A hollow steel block at the front of a pallet platform keeps the pallet from sliding off. An emergency stop button is wired inside it, through a hand hole in the block's front plate. That plate needs a cover.

- Front plate: 426 wide, 325 high, top corners 8 mm radius. Datum: the middle of its lower edge.
- Hand hole: x -150 to -60, z 160 to 236.
- M10 threads at x ±42 and ±168, z 36, 144 and 252; all twelve take screws through the cover.
- M6 threads at z 308, x ±60 and ±180; and at x ±198, z 60, 160 and 260.
- A weld runs along the plate's foot. Another joins its sides and top to a 5 mm steel band that lies flush round it.
- Rain, mud, knocks from pallets and boots. It comes off when the button is changed. 100 a year.

A flat sheet over the whole plate closes the hand hole and uses every thread, so nothing has to be folded. It is 3 mm DC01, laser-cut and powder-coated. Bare sheet on a welded plate would let rain through to the button's contacts, so a closed bead of butyl sealant goes round the hand hole, inside the nearest screws, each time the cover is fitted. Butyl doesn't set, so the cover comes off again when the button is changed. The screws' threads lie outside the bead, and medium-strength thread locker seals them.

It follows the plate's 426 mm width and its 8 mm top corners. The lower edge starts 8 mm up, because a sheet that reached the foot would ride on the weld and stand off the plate. The other three edges lie on the seam between plate and band, so that weld must be ground flush before the cover goes on.

The holes are clearance size, 11 mm for M10 and 6.6 mm for M6, so the pattern goes on over a plate that welding has pulled slightly. The ten M6 screws stand near the top and side edges and hold these down outside the larger ones.

The rim is broken by 0.4 mm on both sides: fitters handle the cover, and the coating holds better there.

CAD program (FreeCAD, mm):

```python
"""Stop cover, drawn lying down: the brief's z runs along y here, and the face that lies on the plate is at z = 0."""

import FreeCAD as App
import Part
from FreeCAD import Vector

CLEAR = {3: 3.4, 4: 4.5, 5: 5.5, 6: 6.6, 8: 9, 10: 11, 12: 13.5, 16: 17.5, 20: 22, 24: 25}
EDGE_BREAK = 0.4
STOP_W = 436
STOP_H = 330
STOP_T = 5
STOP_STUDS = [(x, z) for x in (-168, -42, 42, 168) for z in (36, 144, 252)]
STOP_SCREWS = [(x, 308) for x in (-180, -60, 60, 180)] + [(x, z) for x in (-198, 198) for z in (60, 160, 260)]
COVER_T = 3


def cleared(shape, spots, m, depth):
    holes = [Part.makeCylinder(CLEAR[m] / 2, depth + 2, Vector(x, y, -1)) for x, y in spots]
    return shape.cut(holes)


def break_outline(shape, thickness):
    """On both sides of a flat piece."""
    rims = [e for e in shape.Edges if abs(e.CenterOfMass.z - thickness / 2) > thickness / 4]
    return shape.makeChamfer(EDGE_BREAK, rims)


STOP_R = 8


def stop_blank(inset, lift, thickness):
    w, h, r = STOP_W / 2 - inset, STOP_H - inset, STOP_R + STOP_T - inset
    blank = Part.makeBox(2 * w, h - lift, thickness, Vector(-w, lift, 0))
    corners = [
        e for e in blank.Edges
        if abs(e.CenterOfMass.y - h) < 0.01 and abs(e.CenterOfMass.z - thickness / 2) < 0.01
    ]
    return blank.makeFillet(r, corners)


part = stop_blank(STOP_T, 8, COVER_T)  # goes on over a bead of butyl sealant round the hand hole
part = break_outline(part, COVER_T)
part = cleared(part, STOP_STUDS, 10, COVER_T)
part = cleared(part, STOP_SCREWS, 6, COVER_T)

result = part
Part.show(result)
```
